Rolls of straw mat have only a soft 60 mm hole through the middle. A plug at each end must centre the roll on a 20 mm spindle and turn with it. Crews change rolls in the field, so it must go in and out by hand.

Distances along the spindle, from the roll's middle:
- The straw ends at 262 mm, with loose stalks out to about 310 mm.
- The spindle is a tube with a 14 mm bore. It has a 5.2 mm hole through one wall at 305 mm, for an M5 x 25 set screw that locks the plug and seats on the far wall.
- A brake's wave spring, 22 mm inside and 30 mm outside, bears on the plug's outer end at 321 mm with 60 N.
- Load: half of a 6 kg roll, 30 N, and 0.5 N m of drag.
- Sand and dust, no grease.

Two per machine, 20 a year.

Everything is round, so the plug is turned from acetal bar. It is light, slides on the spindle without grease and does not corrode.

It has three steps:
- A 60 mm nose reaches 37 mm into the straw and centres the roll.
- A 76 mm flange, 5 mm thick, stops against the straw's end, so the roll cannot wander sideways.
- A 42 mm neck, 54 mm long, runs out through the loose stalks to the spring's seat at 225 + 96 = 321 mm. Its end face is wider than the 30 mm spring.

The bore is 20.2 mm, 0.2 mm over the spindle. One M5 thread crosses the neck 80 mm from the inner end, which puts it over the spindle's hole at 305 mm. The screw sits in that hole and does not rely on friction. The neck's thread is almost 11 mm long, and the screw, seated on the spindle's far wall, fills about 8 mm of it, enough for plastic at this light torque.

A smooth nose alone would not keep turning with the roll. Even if both plugs share the drag, each nose must pass on 0.25 N m, which is 8 N at its 30 mm radius. Friction on the straw, at about 0.3, gives 9 N under a full roll but only 4.5 N under a half-used one, so the roll would then slip round the nose. The flange therefore has two M4 threads, opposite each other on a 66 mm circle, for M4 x 25 cap screws that stand 20 mm into the straw. To pass on the 0.25 N m, each pushes on the stalks with about 4 N.

These two screws go in last, with a 3 mm key. The plug is first pushed in by hand and turned until its set screw finds the spindle's hole, which it could not do with the screws in the straw. Before the plug is pulled out, they are backed out by 20 mm, and stay in the flange's threads.

CAD program (FreeCAD, mm):

```python
"""Core plug. z = 0 is its inner end, 225 mm from the roll's middle; z points outward along the spindle."""

import FreeCAD as App
import Part
from FreeCAD import Vector

ROLL_CORE = 60
SPINDLE_D = 20

CORE_PLUG_STEPS = [(ROLL_CORE, 37), (76, 5), (42, 54)], [(SPINDLE_D + 0.2, 96)]


def flank(steps, sign, edge=0.5):
    """(radius, z) along the outside (sign 1) or the bore (-1) of a turned piece, with a lead-in at each outer corner."""
    points, z = [], 0
    for k, (d, long) in enumerate(steps):
        r = d / 2
        before, after = [sign * (r - steps[j][0] / 2) > 2 * edge if 0 <= j < len(steps) else True for j in (k - 1, k + 1)]
        points += [(r - sign * edge, z), (r, z + edge)] if before else [(r, z)]
        z += long
        points += [(r, z - edge), (r - sign * edge, z)] if after else [(r, z)]
    return points


def half_section(outside, inside):
    points = [Vector(r, 0, z) for r, z in flank(outside, 1) + flank(inside, -1)[::-1]]
    return Part.Face(Part.makePolygon(points + points[:1]))


def across(radius, z):
    """A set screw's way through a hub: from the axis outward along +x."""
    return Part.makeCylinder(radius, 60, Vector(0, 0, z), Vector(1, 0, 0))


PLUG_SCREW = 80
DRIVE_PCD = 66  # circle of the two screws that turn the plug with the straw
steps = CORE_PLUG_STEPS
z = PLUG_SCREW

hub = half_section(*steps).revolve(Vector(0, 0, 0), Vector(0, 0, 1), 360)
hub = hub.cut(across(2.5, z))  # M5
for y in (DRIVE_PCD / 2, -DRIVE_PCD / 2):
    hub = hub.cut(Part.makeCylinder(2, 96, Vector(0, y, 0)))  # M4, through the flange only, clear of the nose and of the set screw's key

result = hub
Part.show(result)
```
